A vertical axis runs inside a channel that is open at the front. This part closes the channel's top and holds the upper end of its front cover. Datum: the channel's back face and top end; y is measured forward.

- The channel is 80 mm wide and 58 mm deep. It has M4 threads in its end at x = ±33, y = 7 and 52.
- The front cover is a strip 67 mm wide and 4 mm thick. It ends 8 mm above the channel, and its M3 screws enter from the front at x = ±13, 4 mm above the channel.
- The slider's wings run between channel and cover, from y = 59 to 65, and must not rub.
- The tallest moving part inside stops 25.8 mm below the channel's top.
- No drive load passes through this part, only knocks on the cover.
- Indoors, with flux fume. 300 a year.

The lid's depth sets the gap that the slider's wings run in. I make it 66 mm deep on a 58 mm channel, so its front edge holds the cover 8 mm off the channel's walls. Wings 6 mm thick then have 1 mm on each side.

It is a plain plate of 6061, milled to 80 × 66 × 8 mm. Eight millimetres brings its top level with the cover's end, and leaves 2.5 mm of metal on each side of the M3 threads in the front edge. Those are blind, 7 mm deep.

Four M4 screws go down into the channel. Their heads are sunk 4.2 mm, so nothing stands up to catch a sleeve or a cable. Two of them sit near the channel's open mouth, where they tie its two walls together.

The part in build123d (millimetres):

```python
"""Z lid. Forward is -y here, and z = 0 is the front cover's lower end, 325 below the channel's top."""

import math
from build123d import *

PITCH = {2: 0.4, 3: 0.5, 4: 0.7, 5: 0.8, 6: 1, 8: 1.25}
CLEARANCE = {2: 2.4, 3: 3.4, 4: 4.5, 5: 5.5, 6: 6.6, 8: 9}
COUNTERBORE = {2: 4.3, 3: 6.2, 4: 7.5, 5: 9.5, 6: 11, 8: 14}
WAYS = {"+x": (0, 90, 0), "-x": (0, -90, 0), "+y": (-90, 0, 0), "-y": (90, 0, 0), "+z": (0, 0, 0), "-z": (180, 0, 0)}
CUT = Mode.SUBTRACT


def both(half):
    return (-half, half)


def grid(us, vs):
    return [(u, v) for u in us for v in vs]


def seats(way, level, points):
    """Places on a face that looks along way and lies at level; a point gives the other two coordinates, in the order x, y, z."""
    k = "xyz".index(way[1])
    return [Location((*p[:k], level, *p[k:]), WAYS[way]) for p in points]


def sunk(places, depth):
    return [place * Pos(0, 0, -depth) for place in places]


COLUMN_W = 80
COLUMN_H = 333
FOOT_T = 12
LID_T = 8
LID_D = 66
COLUMN_PORTS = grid(both(33), (-7, -52))
FACIA_SCREWS = grid(both(13), (FOOT_T / 2, COLUMN_H - LID_T / 2))


def patch(us, vs, r=0, mode=Mode.ADD):
    """A rectangle in a sketch, with corners of radius r."""
    size = (abs(us[1] - us[0]), abs(vs[1] - vs[0]))
    with Locations((sum(us) / 2, sum(vs) / 2)):
        RectangleRounded(*size, r, mode=mode) if r else Rectangle(*size, mode=mode)


def drill(places, d, depth):
    with Locations(*places):
        Cylinder(d / 2, depth, align=(Align.CENTER, Align.CENTER, Align.MAX), mode=CUT)


def cone(places, d, angle):
    with Locations(*places):
        Cone(0, d / 2, d / 2 / math.tan(math.radians(angle / 2)), align=(Align.CENTER, Align.CENTER, Align.MAX), mode=CUT)


def clear(places, m, depth):
    drill(places, CLEARANCE[m], depth)


def blind_tap(places, m, depth, spare=3):
    """A thread whose core hole goes some pitches deeper."""
    core, bottom = m - PITCH[m], depth + spare * PITCH[m]
    drill(places, m, depth)
    drill(places, core, bottom)
    cone(sunk(places, bottom), core, 140)


def counterbore(places, m, sink, depth):
    drill(places, COUNTERBORE[m], sink)
    clear(places, m, depth)


def column_end(zs):
    with BuildPart() as end:
        with BuildSketch(Plane.XY.offset(zs[0])):
            patch(both(COLUMN_W / 2), (-LID_D, 0), 1.5)
        extrude(amount=zs[1] - zs[0])
        blind_tap(seats("-y", -LID_D, [p for p in FACIA_SCREWS if zs[0] < p[1] < zs[1]]), 3, 7)
    return end.part


with BuildPart() as lid:
    add(column_end((COLUMN_H - LID_T, COLUMN_H)))
    counterbore(seats("+z", COLUMN_H, COLUMN_PORTS), 4, 4.2, LID_T)

result = lid.part
```
